This is the left front leg of a turtle-shaped pool cleaner: a raised oval on the curved flank of the body, there for looks and open to sun, chlorine and knocks. The flank's wall is 2.2 mm thick. Measured from a 3.5 mm screw hole in it, one locating slot of 5.7 × 1.4 mm lies 27 mm toward the tail and another of 5.7 × 2.0 mm lies 24.8 mm toward the head. Both have their long side across the leg and are 3 mm off its centre line, on the same side.

A 2.9 × 13 mm tapping screw comes from inside the body. Its head bears on a flat pad there, which stands 2 mm in from the wall's inner face. Two 3 mm holes in the flank let water in behind the leg, which must not hold air. We need 30,000 a year.

I make the leg a hollow half ellipsoid, about 68 × 46 mm seen from the side, whose rim follows the flank. Black ASA keeps its colour in the sun without paint. The wall is 2 mm, and the open back lets the room behind it flood through the body's holes.

One boss in the middle takes the screw, so nothing shows outside. A single screw would let the oval turn, so two flat pegs of 5.5 × 1.2 mm reach through the wall. One fits its slot closely. The other has room along the leg, which takes up differences in moulding shrinkage. Their unequal distances and common offset let the leg go on only one way round.

The mould parts along the curved rim. Pegs, boss and pilot hole all point the way it opens, so it needs no slides.

The part in build123d (millimetres):

```python
"""Left front leg, drawn in its place on the body.

x runs toward the head, y toward the turtle's back, and z out to the left from the body's middle plane.
The screw hole that the brief measures from is at x 220.5, y 0.5; the leg's length is turned 8 degrees from x, its head end away from the back.
"""

import functools
import math
from bisect import bisect
from itertools import accumulate
from build123d import *

WALL = 2.2
DRAFT = math.tan(math.radians(1))
CORE_DRAFT = math.tan(math.radians(0.55))
PIN_DRAFT = math.tan(math.radians(0.7))
HULL = [(37.5, 32, 50, 11, 42), (44, 15, 58, 23, 42), (56, -8, 64, 35, 42), (72, -25, 68, 45, 42),
        (97, -36.5, 70, 54, 41), (120, -42.5, 70, 58, 40), (143, -45, 70, 59, 40), (165, -42.5, 70, 58, 40),
        (185, -37.5, 69, 55, 39), (203, -34.5, 66, 50.5, 34), (219, -33, 60, 44.5, 24), (233, -32.5, 50, 38.5, 12),
        (246, -32.5, 37, 34.2, 2), (260, -32.5, 32.5, 33.2, 0)]
HULL_NOSE = (35.5, 42)
LEGS = {"front": (220.5, 0.5, 37.5, 23, -8, 32.7, -0.23, 0.33, 21), "rear": (101.5, 6.5, 34.5, 19.5, -14, 45, 0.27, 0.34, 18)}
LEG_WALL = 2
LEG_PEGS = [(-0.72, 3), (0.66, 3)]
PEG_SIZE = (5.5, 1.2)
SCREW_PILOT = 2.3
BOSS_R = 3.2


def slot(length, width):
    """The outline of a slot along x, with full round ends."""
    with BuildSketch() as sketch:
        SlotOverall(length, width)
    return sketch.wire()


def pin(x, y, radius, low, high, draft=CORE_DRAFT):
    """A round post along z, narrowing by the draft from low to high."""
    return Solid.make_cone(radius, radius - abs(high - low) * draft, abs(high - low), Plane((x, y, low), z_dir=(0, 0, high - low)))


def below(z):
    return Solid.make_box(700, 700, 100, Plane((-300, -300, z - 100)))


def blend(rows, t):
    """The row at t on a smooth curve through all rows but the first and the last."""
    k = min(int(t), len(rows) - 4)
    t -= k
    return [b + t * (c - a + t * (2 * a - 5 * b + 4 * c - d + t * (3 * (b - c) + d - a))) / 2 for a, b, c, d in zip(*rows[k:k + 4])]


def arch(x0, y0, x1, y1, half, share=0.5, full=2.15, steps=14):
    """Points of a half section on the line from (x0, y0) to (x1, y1), 1 below the parting, widest at that share of the line."""
    a, way = Vector(x0, y0, -1), Vector(x1 - x0, y1 - y0, 0)
    fine = []
    for k in range(121):
        c, s = math.cos(k * math.pi / 120), math.sin(k * math.pi / 120)
        r = (abs(c) ** full + abs(s) ** full) ** (-1 / full)
        fine.append(a + way * (share - c * r * (share if c > 0 else 1 - share) * (1 - 2 * DRAFT * s)) + Vector(0, 0, (half + 1) * s * r))
    run = [0, *accumulate((q - p).length for p, q in zip(fine, fine[1:]))]
    spots = [(bisect(run, s := run[-1] * k / steps) - 1, s) for k in range(1, steps)]
    return [fine[0], *(fine[i] + (fine[i + 1] - fine[i]) * ((s - run[i]) / (run[i + 1] - run[i])) for i, s in spots), fine[-1]]


def bow(points):
    return Edge.make_spline(points, parameters=list(range(len(points))))


def closed(points):
    return Wire([bow(points), Edge.make_line(points[-1], points[0])])


def padded(rows, tip):
    """Rows with one more at each end for blend; with a tip, the first end rounds off to that point."""
    first = rows[0]
    ahead = [(*first[2:4], *first[:2], -first[4] - 2, *first[5:]),
             (*tip, *tip, -1, *first[5:])] if tip else [[2 * a - b for a, b in zip(*rows[:2])]]
    return [*ahead, *rows, [2 * a - b for a, b in zip(rows[-1], rows[-2])]]


def half_body(rows, inset=0.0):
    """A smooth solid on the parting through padded rows of arches, moved in by inset."""
    places = [0.06 if rows[1][4] < 0 else 0] + [k / 2 for k in range(1, 2 * (len(rows) - 3) + 1)]
    sections = []
    for t in places:
        here, before, after = (arch(*blend(rows, t + d)) for d in (0, -0.03, 0.03))
        hand = math.copysign(1, (here[-1] - here[0]).cross(after[0] + after[-1] - before[0] - before[-1]).Z)
        across = [Vector(0, 0, 1), *(b - a for a, b in zip(here, here[2:])), Vector(0, 0, -1)]
        points = [p + (q - o).cross(way).normalized() * (hand * inset) for p, o, q, way in zip(here, before, after, across)]
        if t in (places[0], places[-1]):
            square = (points[-1] - points[0]).cross(Vector(0, 0, 1)).normalized()
            points = [p - square * (p - points[0]).dot(square) for p in points]
        sections.append(closed(points))
    return Solid.make_loft(sections).cut(below(-0.5)).solid()


HULL_ROWS = padded([(s, low, s, top, half, (wide - low) / (top - low)) for s, low, top, half, wide in HULL], HULL_NOSE)


@functools.cache
def hull(inset=0.0):
    return half_body(HULL_ROWS, inset)


def depth_of(solid, x, y):
    """How far a half body stands out from the parting at that place."""
    return max(p.Z for p, _ in solid.find_intersection_points(Axis((x, y, 0), (0, 0, 1))))


@functools.cache
def leg_seat(leg):
    """The flat inside the body that a leg's screw bears on."""
    return round(depth_of(hull(WALL), *LEGS[leg][:2]) - 2, 1)


def under_leg(leg, share, across):
    """A place under a leg: a share of its half length along it, and a distance across it."""
    s, up, half, _, angle = LEGS[leg][:5]
    return tuple((Location((s, up, 0), angle) * Pos(share * half, across)).position)[:2]


def peg_shape(leg, peg, steps, slack=0.0):
    """A leg's peg or its hole: each step is a height above the inside of the body's wall, and what the peg gains there all round."""
    x, y = under_leg(leg, *peg)
    wall, (width, thick) = depth_of(hull(WALL), x, y), PEG_SIZE
    gains = [(z, 2 * (gain + z * CORE_DRAFT)) for z, gain in steps]
    return Solid.make_loft([Location((x, y, wall + z), LEGS[leg][4] + 90) * slot(width + more, thick + more + slack) for z, more in gains],
                           ruled=True)


def hollowed(skin, room):
    with BuildPart() as piece:
        add(skin)
        add(room, mode=Mode.SUBTRACT)
    return piece.part


def leg_dome(leg, inset):
    """Half an ellipsoid on a base that slants as the body does under it."""
    s, up, a, b, angle, base, rise_s, rise_up, height = LEGS[leg]
    c, n, a, b = math.cos(math.radians(angle)), math.sin(math.radians(angle)), a - inset, b - inset * 0.9
    ball = Solid.make_sphere(1, angle1=-12 if inset else 0)
    return ball.transform_geometry(Matrix([[a * c, -b * n, 0, s], [a * n, b * c, 0, up],
                                           [a * (c * rise_s + n * rise_up), b * (c * rise_up - n * rise_s), height - inset, base]]))


def leg_pegs(leg, length):
    """The pegs from a leg's dome through the body's wall, with a lead-in."""
    return [peg_shape(leg, peg, [(-2.2, -0.25), (-1.2, 0), (length, 0)]) for peg in LEG_PEGS]


def leg_forms(leg):
    """Outside and inside of a left leg, in its place; its rim and boss lie on the body."""
    s, up = LEGS[leg][:2]
    with BuildPart() as skin:
        add([leg_dome(leg, 0), *leg_pegs(leg, 2 * WALL)])
    with BuildPart() as room:
        add(leg_dome(leg, LEG_WALL))
        add(pin(s, up, BOSS_R - 0.5, 25, 90, -DRAFT), mode=Mode.SUBTRACT)
        add(pin(s, up, SCREW_PILOT / 2 + 0.1, leg_seat(leg), depth_of(leg_dome(leg, LEG_WALL), s, up) - 0.4, PIN_DRAFT))
        add(hull(-0.03))
        add(leg_pegs(leg, LEGS[leg][-1] + 6), mode=Mode.SUBTRACT)
    return skin.part, room.part


@functools.cache
def left_leg(leg):
    return hollowed(*leg_forms(leg))


result = left_leg('front')
```
